Design a servomotor's rear bearing carrier, which also holds brake, resolver and terminal box. Datum: housing joint face, z rearward; x across, y up from the axis.

- Housing: bore 128 H6, sealed by a 124 x 2 mm O-ring on the carrier's spigot; M8 threads at (±61, ±37.5), driven from behind; 5 mm dowel at (-38, -61).
- Brake: 107.9 mm across, back face at z 47; three M6 threads on a 96 mm circle, one at the top; dowel at the bottom.
- Bearing 6004, 42 mm outside, z 47.5 to 59.5, then a 2.2 mm wave washer.
- Resolver stator: 52.4 mm, z 70 to 86, with 46 mm caps that stand 4 mm out of each end; clamped by three M4 on a 61 mm circle, one at the bottom.
- End cover: face at z 90, spigot 114 mm, M3 at (±63, ±23.5), (±40.5, ±63).
- Box: plane y 68; M5 at x ±33, z 7 and 82.
- Leads rise near x 0, the stator's at z 12 and the brake's at z 19; the resolver's rise at z 66, x 21.

Loads: 142 N at the bearing, 22 N m from the brake. Yearly need: 3,000.

One piece has to align four things on one axis, so I cast it in A356 in a gravity die and bore it from both sides.

A 9 mm wall from z 47 to 56 carries the brake in front and the bearing through its middle. The brake centres in a 108 mm pilot, 5 mm deep. Its 22 N m make only 22 / 0.048 = 460 N at the screw circle, shared by three M6 and the dowel. The bearing seat has 0.02 mm of play, so the wave washer can push the ring forward.

Outside, a 9 mm front plate takes the M8 screws. Behind it the body draws in to a waist with four arms; the flutes between them give each screw head a straight path for the key.

The top is milled flat for the box. Two windows open there: 20 x 24 mm ahead of the brake pilot, and 18 x 16 mm behind the wall for the resolver's leads.

The part in build123d (millimetres):

```python
"""Rear casting, drawn from the housing's joint face, with z rearward and y up.

A size that ends in _X is a station along the axis from the motor's mounting face, 226 mm ahead of the joint face.
"""

import math
from build123d import *

FLANGE_T = 13
TIE_Y, TIE_Z = 61, 37.5
TIE_HOLE_D = 9
DOWEL_D = 5
DOWEL_IN = 7
DOWEL_PLAY = 0.1
REAR_DOWEL = (-38, -61)
REGISTER_L, REGISTER_BORE, REGISTER_PLAY = 7, 120, 0.12
SHIELD_PLAY = 0  # the register places the bearing, so it is js6 in the housing's H6 bore
ORING_GROOVE_W = 2.7
ORING_GROOVE_DEPTH = 1.6
LEAD_IN = 0.5
CAST_R = 2
CAST_DRAFT = 2
BODY_W = 136
FLAT_W = 91
NOTCH_R = 12
EDGE_R = 1
HOUSING_L = 213
CASTING_X = FLANGE_T + HOUSING_L
HOUSING_REAR_BORE = 128
CASTING_L = 90
LUG_T = 9
WAIST_D = 137
ARM_W = 58
KEEL = 2  # the lower arm stands proud of the housing
FLUTE_Y, FLUTE_R = 53.5, 8
BODY_DRAFT = 0.6
WALL_X, WALL_T = 273, 9  # wall that carries brake and rear bearing
PILOT_L = 5
COVER_BORE = 114
BOSS_D = 70  # resolver boss
SHOULDER_BORE, SHOULDER_T = 35, 3
POWER_WINDOW = (241, 0, 20, 24)  # station, place across, length, width; close behind the register, so that no lead reaches the brake's pilot
SIGNAL_WINDOW = (292, 21, 18, 16)
WINDOW_R, WINDOW_FLOOR = 5.5, 46
COVER_SPIGOT_L = 6
COVER_SCREW_D = 3
COVER_TAP_DEPTH = 9
COVER_SCREWS = [(i * y, j * z) for y, z in ((63, 23.5), (40.5, 63)) for i in (-1, 1) for j in (-1, 1)]
BOX_X = 268
LID_SCREW_D = 5
ROOM_DRAFT = 1.6
FLOOR_SCREWS = [(x, j * 33) for x in (-35, 40) for j in (-1, 1)]
FLOOR_TAP_DEPTH = 11.5
REAR_BEARING, REAR_BEARING_X = (20, 42, 12), WALL_X + 0.5  # 6004: the whole brake passes over it
BEARING_PLAY = 0.02
WAVE_H = 2.2
WAVE_X = REAR_BEARING_X + REAR_BEARING[2]
RESOLVER_D = 52.4
RESOLVER_L = 16
RESOLVER_CAP_D = 46
RESOLVER_X = 296
CLAMP_X = RESOLVER_X + RESOLVER_L
CLAMP_GAP = 0.5  # the stator stands proud of its boss, so that the clamp bears on it alone
BOSS_X = CLAMP_X - CLAMP_GAP
CLAMP_PCD = 61
CLAMP_START = 30
CLAMP_SCREW_D = 4
CLAMP_TAP_DEPTH = 9
BRAKE_D = 108
BRAKE_PCD = 96  # the brake's screws and dowel
FIXING_START = 90
FIXING_HOLE_D = 6.6
BRAKE_DOWEL_ANGLE = 270
TAP_DRILL = {3: 2.5, 4: 3.3, 5: 4.2, 6: 5, 8: 6.8}
PITCH = {3: 0.5, 4: 0.7, 5: 0.8, 6: 1, 8: 1.25}
BELOW = (Align.CENTER, Align.CENTER, Align.MAX)


def polar(r, angle):
    return r * math.cos(math.radians(angle)), r * math.sin(math.radians(angle))


def circle_of(pcd, count, start=0):
    return [polar(pcd / 2, start + k * 360 / count) for k in range(count)]


def lean(height, degrees):
    return height * math.tan(math.radians(degrees))


TIES = [(i * TIE_Y, j * TIE_Z) for i in (-1, 1) for j in (-1, 1)]
FIXINGS = circle_of(BRAKE_PCD, 3, FIXING_START)
CLAMPS = circle_of(CLAMP_PCD, 3, CLAMP_START)
BRAKE_DOWEL = polar(BRAKE_PCD / 2, BRAKE_DOWEL_ANGLE)


def outline(points, plane=Plane.XZ):
    """A closed sketch through (u, v) or (u, v, corner radius); on XZ it is a half section to revolve."""
    with BuildSketch() as sketch:
        with BuildLine():
            Polyline(*[p[:2] for p in points], close=True)
        make_face()
        for u, v, radius in [p for p in points if len(p) == 3]:
            fillet(sketch.vertices().sort_by_distance((u, v, 0))[0], radius)
    return plane * sketch.sketch


def drilled(d, depth):
    """A blind hole into -z, with the drill's point."""
    with BuildPart() as hole:
        revolve(outline([(0, 0), (d / 2, 0), (d / 2, -depth), (0, -depth - lean(d / 2, 20))]), Axis.Z)
    return hole.part


def drill_depth(d, tap_depth):
    return tap_depth + 3 * PITCH[d]


def tapped(d, depth):
    """A blind thread into -z, over its tap-drill hole."""
    with BuildPart() as hole:
        add(drilled(TAP_DRILL[d], drill_depth(d, depth)))
        Cylinder(d / 2, depth, align=BELOW)
    return hole.part


def on_face(z, points, up=1):
    """Places for holes in the face at z, which looks along up."""
    return [Location((x, y, z), (0 if up > 0 else 180, 0, 0)) for x, y in points]


def register(d, z, way, length=REGISTER_L, play=REGISTER_PLAY):
    """A spigot's outside from its shoulder at z to its tip, with O-ring groove and lead-in."""
    r, a, b = (d - play) / 2, (length - ORING_GROOVE_W) / 2, (length + ORING_GROOVE_W) / 2
    floor = d / 2 - ORING_GROOVE_DEPTH
    return [(u, z + way * v) for u, v in [(r, 0), (r, a), (floor, a), (floor, b), (r, b), (r, length - LEAD_IN), (r - LEAD_IN, length)]]


def housing_outline(inset=0):
    """The square with hollowed corners."""
    a, b = BODY_W / 2 - inset, FLAT_W / 2 - inset
    corner = [(a, b, EDGE_R), (b, b, NOTCH_R + inset), (b, a, EDGE_R)]
    return [(c * x - s * y, s * x + c * y, r) for c, s in ((1, 0), (0, 1), (-1, 0), (0, -1)) for x, y, r in corner]


def cross_outline(z, inset, top):
    """The rear body's section: four arms, and between them a shoulder and a flute for the frame screw."""
    side, arm, flat, wall, slant = BODY_W / 2 - inset, ARM_W / 2 - inset, FLAT_W / 2 - inset, FLUTE_Y - inset, (WAIST_D / 2 - inset) * math.sqrt(2)
    quarter = lambda end: [(side, arm, 2 * EDGE_R), (wall, arm, FLUTE_R + inset), (wall, slant - wall, FLUTE_R - inset), (flat, slant - flat, FLUTE_R + inset), (flat, end, 2 * EDGE_R)]
    half = [(x, -y, r) for x, y, r in quarter(side + KEEL)[::-1]] + quarter(top)
    return outline(half + [(-x, y, r) for x, y, r in half[::-1]], Plane.XY.offset(z))


WALL_Z = WALL_X - CASTING_X
BOSS_Z = BOSS_X - CASTING_X
RESOLVER_Z = RESOLVER_X - CASTING_X
WAVE_SEAT_Z = WAVE_X + WAVE_H - CASTING_X
CASTING_BRAKE_ROOM = [(REGISTER_BORE / 2, -REGISTER_L), (REGISTER_BORE / 2 - lean(WALL_Z - PILOT_L + REGISTER_L, ROOM_DRAFT), WALL_Z - PILOT_L, CAST_R)]
CASTING_FRONT_BORES = [(BRAKE_D / 2 + LEAD_IN, WALL_Z - PILOT_L), (BRAKE_D / 2, WALL_Z - PILOT_L + LEAD_IN), (BRAKE_D / 2, WALL_Z),
                       (REAR_BEARING[1] / 2 + LEAD_IN, WALL_Z), ((REAR_BEARING[1] + BEARING_PLAY) / 2, WALL_Z + LEAD_IN),
                       ((REAR_BEARING[1] + BEARING_PLAY) / 2, WAVE_SEAT_Z), (SHOULDER_BORE / 2, WAVE_SEAT_Z)]
CASTING_REAR_BORES = [(SHOULDER_BORE / 2, WAVE_SEAT_Z + SHOULDER_T), (RESOLVER_CAP_D / 2 + 1, WAVE_SEAT_Z + SHOULDER_T), (RESOLVER_CAP_D / 2 + 1, RESOLVER_Z),
                      (RESOLVER_D / 2 + BEARING_PLAY, RESOLVER_Z), (RESOLVER_D / 2 + BEARING_PLAY, BOSS_Z - LEAD_IN), (RESOLVER_D / 2 + LEAD_IN, BOSS_Z)]
COVER_SEAT_Z = CASTING_L - COVER_SPIGOT_L - 1
CASTING_SENSOR_ROOM = [(BOSS_D / 2, BOSS_Z), (BOSS_D / 2 + lean(BOSS_Z - WALL_Z - WALL_T, CAST_DRAFT), WALL_Z + WALL_T, 2 * CAST_R),
                       (COVER_BORE / 2 - 2, WALL_Z + WALL_T, 1.5), (COVER_BORE / 2 - 1, COVER_SEAT_Z)]
CASTING_COVER_SEAT = [(COVER_BORE / 2, COVER_SEAT_Z), (COVER_BORE / 2, CASTING_L - 2 * LEAD_IN), (COVER_BORE / 2 + LEAD_IN, CASTING_L)]


def casting_body(front, rear):
    """Front plate and drafted body as cast, with stock on the box pad."""
    inset = lambda z: lean(z, BODY_DRAFT)
    with BuildPart() as body:
        loft([outline(housing_outline(inset(z)), Plane.XY.offset(z)) for z in (front, LUG_T)], ruled=True)
        loft([cross_outline(z, inset(z), BODY_W / 2 + 3 - inset(z)) for z in (front, rear)], ruled=True)
    return body.part


def on_pad(x, y):
    """A place on the box pad: x is the station along the axis, y the place across."""
    return Location((y, BODY_W / 2, x - CASTING_X), (-90, 0, 0))


with BuildPart() as casting:
    add(casting_body(0, CASTING_L))
    split(bisect_by=Plane.XZ.offset(-BODY_W / 2), keep=Keep.TOP)  # the box pad is milled flat
    revolve(outline([(0, 0), *register(HOUSING_REAR_BORE, 0, -1, play=SHIELD_PLAY), (0, -REGISTER_L)]), Axis.Z)
    inside = CASTING_BRAKE_ROOM + CASTING_FRONT_BORES + CASTING_REAR_BORES + CASTING_SENSOR_ROOM + CASTING_COVER_SEAT
    revolve(outline([(0, -REGISTER_L), *inside, (0, CASTING_L)]), Axis.Z, mode=Mode.SUBTRACT)
    with Locations(*on_face(LUG_T, TIES)):
        Cylinder(TIE_HOLE_D / 2, LUG_T, align=BELOW, mode=Mode.SUBTRACT)
    with Locations(*on_face(WALL_Z + WALL_T, FIXINGS)):
        Cylinder(FIXING_HOLE_D / 2, WALL_T, align=BELOW, mode=Mode.SUBTRACT)
    with Locations(*on_face(0, [REAR_DOWEL], -1), *on_face(WALL_Z, [BRAKE_DOWEL], -1)):
        add(drilled(DOWEL_D + DOWEL_PLAY, DOWEL_IN - 1), mode=Mode.SUBTRACT)
    with Locations(*on_face(CASTING_L, COVER_SCREWS)):
        add(tapped(COVER_SCREW_D, COVER_TAP_DEPTH), mode=Mode.SUBTRACT)
    with Locations(*on_face(BOSS_Z, CLAMPS)):
        add(tapped(CLAMP_SCREW_D, CLAMP_TAP_DEPTH), mode=Mode.SUBTRACT)
    with Locations(*[on_pad(BOX_X + x, y) for x, y in FLOOR_SCREWS]):
        add(tapped(LID_SCREW_D, FLOOR_TAP_DEPTH), mode=Mode.SUBTRACT)
    for x, y, length, width in (POWER_WINDOW, SIGNAL_WINDOW):
        with BuildSketch(Plane(on_pad(x, y))):
            RectangleRounded(width, length, WINDOW_R)
        extrude(amount=WINDOW_FLOOR - BODY_W / 2, mode=Mode.SUBTRACT)

result = casting.part
```
